Needed: a threaded outlet for the lowest point of a drone's 10 L spray tank, 200 a year.

The tank's floor is a horizontal HDPE flat, 3 mm thick and about 36 mm wide, with a 20 mm hole. A brass hose fitting screws in from below. It has a G1/4 thread 7 mm long, a 17 mm hexagon, and an O-ring in its shoulder that needs a smooth flat face. A strainer 11 mm across is fixed to the fitting's upper end and goes in with it, through the thread. Its slots begin 3.5 mm above that end.

The outlet sees the liquid's own head, pump suction of about 0.1 bar, the pull of a 10 mm hose, and a spanner now and then. The finished tank is tested at 0.2 bar. As little liquid as possible should stay behind.

The wall is too thin for the thread: 3 mm holds little more than two turns of G1/4. A boss of the tank's own HDPE is therefore turned from rod, tapped right through and welded in.

It is 9 mm long, so all 7 mm of the fitting's thread engages. The 20 mm spigot leaves 3.4 mm of plastic round the thread. It passes the 3 mm floor and stands 1 mm above it. The puddle that stays behind is deeper, 2.5 mm, and the strainer sets it: its slots begin 7 + 3.5 = 10.5 mm above the boss's lower face, and the floor's upper side lies at 5 + 3 = 8 mm. Below the floor, a flange 26 mm across and 5 mm thick bears on the tank, takes the spanner's load, and gives the O-ring a turned face wider than the hexagon. The strainer passes because the thread's core is 11.4 mm.

As drawn, the boss misses one need: more liquid stays behind than must. The flange has to become 7.5 mm thick and the spigot 3 mm long. The floor's upper side then lies at 7.5 + 3 = 10.5 mm, level with the spigot's end and the start of the slots, and no puddle is held back. The fitting sits 2.5 mm lower, so the hose under it is cut that much shorter.

The model, in CadQuery:

```python
"""Outlet boss. z points into the tank; the thread is G1/4."""

import cadquery as cq

OUTLET_D = 20
OUTLET_FLANGE = 26
OUTLET_H = 5
G14 = 13.16

OUTLET_DEEP = 4

result = (
    cq.Workplane("XY")
    .workplane(offset=-OUTLET_H)
    .circle(OUTLET_FLANGE / 2)
    .extrude(OUTLET_H)
    .faces("<Z")
    .edges()
    .chamfer(0.5)
    .union(
        cq.Workplane("XY")
        .circle(OUTLET_D / 2)
        .extrude(OUTLET_DEEP)
        .faces(">Z")
        .edges()
        .chamfer(0.5)
    )
    .cut(
        cq.Workplane("XY")
        .workplane(offset=-OUTLET_H)
        .circle(G14 / 2)
        .extrude(OUTLET_H + OUTLET_DEEP)
    )
)
```
